Between the spindle of a CNC rotary axis and its 130 mm chuck sits an adapter, 800 a year, which must let the chuck run true within 0.03 mm and pass 20 mm bar. With the spindle's front face as datum, the nose behind it is 49.99 mm across from 4 mm back and tapers to 46.4 mm at the face, which has six M6 holes on a 37 mm circle, tapped 14 mm deep; the housing's seal ends 19 mm behind the face. The chuck has a flat back with a recess of 100 H6, 3.5 mm deep, and M8 tapped holes on a 115 mm circle, three or four depending on the chuck, reached only from behind; work and cut load it with 450 N at 96.5 mm in front of the datum, in coolant spray.

Truth matters most here. I turn the flange from C45 and leave stock on spigot and front face, which are ground last with the flange screwed to its own spindle. Errors of nose and bearings are then largely cut away.

A 50 mm socket, 9.5 mm deep, centres the flange on the nose. Six M6 screws pull it against the spindle's face. The load's moment is 450 × 0.0965 = 43 N m, about 780 N on the worst screw (4M / nD). Their heads are sunk in the spigot's face, with 4 mm of steel under them, so the chuck can sit flat.

The spigot is 3 mm high and, for a recess of exactly 100 mm, 99.99 mm across. It can't bottom in the 3.5 mm recess, and the flat face takes the clamping. But the largest H6 recess is 100.022 mm, in which a spigot of 99.99 mm would have 0.032 mm of play: the chuck could then run out by 0.032 mm, over the 0.03 allowed. So I have each spigot ground 0.005 to 0.01 mm smaller than its own chuck's recess, as measured, and play lets the chuck run out by 0.01 mm at most. The spigots come out between 99.99 and 100.017 mm, so each flange stays with its chuck.

The disc is 128 mm across and 10 mm thick. Six 9 mm holes serve both chuck patterns, three at 120° and four at 90°, with one hole shared.

The model, in CadQuery:

```python
"""Chuck flange. z runs forward along the spindle, whose front face, the datum, lies at z = 120 (NOSE_X)."""

from math import cos, radians, sin
import cadquery as cq

NECK_D = 50
NOSE_X = 120
SPINDLE_BORE = 23
REGISTER_PLAY = 0.01  # the most for the spigot, which is ground 0.005 to 0.01 under its own chuck's recess
NOSE_PCD = 37
NOSE_SCREWS = 6
FLANGE_X, FLANGE_D, FLANGE_T, FLANGE_HUB_D, FLANGE_HUB_L = 117.5, 128, 10, 65, 7
RECESS_D = 100
SPIGOT_H = 3
CHUCK_PCD = 115
CHUCK_SCREWS, SPARE_HOLES = (90, 210, 330), (0, 180, 270)
NOSE_HEAD_X = 124
CHUCK_X = FLANGE_X + FLANGE_T


def polar(r, angle):
    return r * cos(radians(angle)), r * sin(radians(angle))


def turned(profile):
    """A solid of revolution about z from (diameter, z)."""
    return cq.Workplane("XZ").polyline([(d / 2, z) for d, z in profile]).close().revolve(360, (0, 0, 0), (0, 1, 0))


FLANGE_HUB_X, FLANGE_BORE, SPIGOT_D = FLANGE_X - FLANGE_HUB_L, SPINDLE_BORE + 1, RECESS_D - REGISTER_PLAY
FLANGE_BACK = [(FLANGE_HUB_D - 1, FLANGE_HUB_X), (FLANGE_HUB_D, FLANGE_HUB_X + 0.5), (FLANGE_HUB_D, FLANGE_X), (FLANGE_D - 1, FLANGE_X), (FLANGE_D, FLANGE_X + 0.5)]
FLANGE_FRONT = [(FLANGE_D, CHUCK_X - 0.5), (FLANGE_D - 1, CHUCK_X), (SPIGOT_D, CHUCK_X), (SPIGOT_D, CHUCK_X + SPIGOT_H - 0.3), (SPIGOT_D - 0.6, CHUCK_X + SPIGOT_H)]

flange = (
    turned(FLANGE_BACK + FLANGE_FRONT + [(FLANGE_BORE, CHUCK_X + SPIGOT_H), (FLANGE_BORE, NOSE_X), (NECK_D, NOSE_X), (NECK_D, FLANGE_HUB_X + 0.5), (NECK_D + 1, FLANGE_HUB_X)])
    .copyWorkplane(cq.Workplane("XY", origin=(0, 0, CHUCK_X + SPIGOT_H)))
    .pushPoints([polar(CHUCK_PCD / 2, a) for a in CHUCK_SCREWS + SPARE_HOLES])
    .hole(9)
    .polarArray(NOSE_PCD / 2, 0, 360, NOSE_SCREWS)
    .cboreHole(6.6, 11, CHUCK_X + SPIGOT_H - NOSE_HEAD_X)
)

result = flange
```
